Three of these per robot, 3,000 a year, carry the frame on its wheel rockers. A 20 mm pin turns in two flanged bushes, 25 mm outside, each 22 mm long with a 3 mm flange; its axis lies 62 mm above the frame's flat steel bar. The rocker's cheeks stand 70 mm apart and swing 3° each way about the pin. The bar offers M10 threads 18 mm along the pin and 36 mm across it, each way from the centre, and two 8 mm dowels 36 mm across. The pin pushes up, away from the bar, with as much as 5.8 kN, and across with 0.9 kN. Seats must be exchangeable without realignment.

The shape is a foot with a post, the same section all along the pin. It suits a sand casting in A356 with 1.5° of draft; foot, flanks, holes and bore are then machined.

The body is 63 mm wide. With two 3 mm bush flanges that makes 69, which leaves 1 mm of end play between the cheeks. The bushes sit in one straight 25 mm bore, so they line up, and their pressure is 5,800 / (2 × 20 × 22) = 6.6 N/mm², or twice that if one bush takes it all. The post is about 42 mm thick at the top and leaves 8.5 mm of metal over the bore.

The foot is 96 mm long and 16 mm thick, and 18 mm spot faces, which leave 14 mm, give the screw heads a flat seat beside the post. One dowel hole is round and the other is a slot that points at it, so a new seat drops on even if the dowels' spacing differs slightly.

The part in FreeCAD (millimetres):

```python
"""Pivot seat."""

import math
import FreeCAD as App
import Part
from FreeCAD import Vector


def tan(angle):
    return math.tan(math.radians(angle))


def corners(x, y):
    return [(x, y), (x, -y), (-x, y), (-x, -y)]


SIDES = (1, -1)
X, Z = Vector(1, 0, 0), Vector(0, 0, 1)
CLEARANCE = 22
FLOOR_T = 4
THICK = 12
FLOOR_Z = CLEARANCE + FLOOR_T
BAR_Z = FLOOR_Z + THICK
WHEEL_D = 200
AXLE_Z = WHEEL_D / 2
SEAT_L, SEAT_W, SEAT_FOOT, SEAT_POST, SEAT_DRAFT, SEAT_SCREWS = 96, 63, 14, 42, 1.5, corners(18, 36)
SEAT_H, SEAT_DOWELS = AXLE_Z - BAR_Z, [(0, 36), (0, -36)]
BUSH_D = 25
CLEAR_HOLE = {3: 3.4, 4: 4.5, 5: 5.5, 6: 6.6, 8: 9, 10: 11, 16: 17.5}
DOWEL_D = 8
SNUG = 0.02
LEAD_IN = 0.5  # chamfer at the mouth of each fitted bore


def bore(place, diameter, depth, up=Z):
    """A flat-ended bore, down from its place."""
    return Part.makeCylinder(diameter / 2, depth, Vector(*place), -up)


def lead_in(place, diameter, up=Z):
    return Part.makeCone(diameter / 2 + LEAD_IN, diameter / 2 - 0.2, LEAD_IN + 0.2, Vector(*place), -up)


def dowel_slot(point, diameter):
    """The second dowel of a pair stands in a slot that points at the first, so their spacing needn't match."""
    x, y = point
    r = (diameter + SNUG) / 2
    s = (diameter + 2) / 2 - r
    a, b = Vector(x + r, y - s, 0), Vector(x + r, y + s, 0)
    c, d = Vector(x - r, y + s, 0), Vector(x - r, y - s, 0)
    return Part.Face(Part.Wire([
        Part.LineSegment(a, b).toShape(),
        Part.Arc(b, Vector(x, y + s + r, 0), c).toShape(),
        Part.LineSegment(c, d).toShape(),
        Part.Arc(d, Vector(x, y - s - r, 0), a).toShape(),
    ]))


def seat_casting(side_stock=0.0, foot_stock=0.0):
    """The pivot seat as cast, standing on its foot, with the pivot along x."""
    top = SEAT_H + SEAT_POST / 2
    root = (SEAT_POST / 2 + (top - SEAT_FOOT) * tan(SEAT_DRAFT), SEAT_FOOT + 2)
    half = [
        (SEAT_L / 2 + foot_stock * tan(SEAT_DRAFT), -foot_stock),
        (SEAT_L / 2 - root[1] * tan(SEAT_DRAFT), root[1]),
        root,
        (root[0] - (top - root[1]) * tan(SEAT_DRAFT), top),
    ]
    outline = half + [(-y, z) for y, z in half[::-1]]
    reach = SEAT_W / 2 + side_stock
    points = [Vector(-reach, y, z) for y, z in outline + outline[:1]]
    seat = Part.Face(Part.makePolygon(points)).extrude(X * (2 * reach))
    # every long edge but the two at the foot's underside
    edges = [e for e in seat.Edges if e.BoundBox.XLength > reach and e.CenterOfMass.z > 1]
    return seat.makeFillet(3, edges)


def make_pivot_seat():
    cuts = [bore((SEAT_W / 2, 0, SEAT_H), BUSH_D, SEAT_W, up=X)]
    cuts += [lead_in((side * SEAT_W / 2, 0, SEAT_H), BUSH_D, up=X * side) for side in SIDES]
    cuts += [bore((x, y, SEAT_FOOT + 2), CLEAR_HOLE[10], SEAT_FOOT + 2) for x, y in SEAT_SCREWS]
    cuts += [bore((x, y, SEAT_FOOT + 10), 18, 10) for x, y in SEAT_SCREWS]  # spot faces
    cuts.append(bore((*SEAT_DOWELS[0], SEAT_FOOT + 2), DOWEL_D + SNUG, SEAT_FOOT + 2))
    cuts.append(lead_in((*SEAT_DOWELS[0], 0), DOWEL_D + SNUG, up=-Z))
    cuts.append(dowel_slot(SEAT_DOWELS[1], DOWEL_D).extrude(Z * (SEAT_FOOT + 2)))
    seat = seat_casting()
    for tool in cuts:
        seat = seat.cut(tool)
    return seat.removeSplitter()


result = make_pivot_seat()
Part.show(result)
```
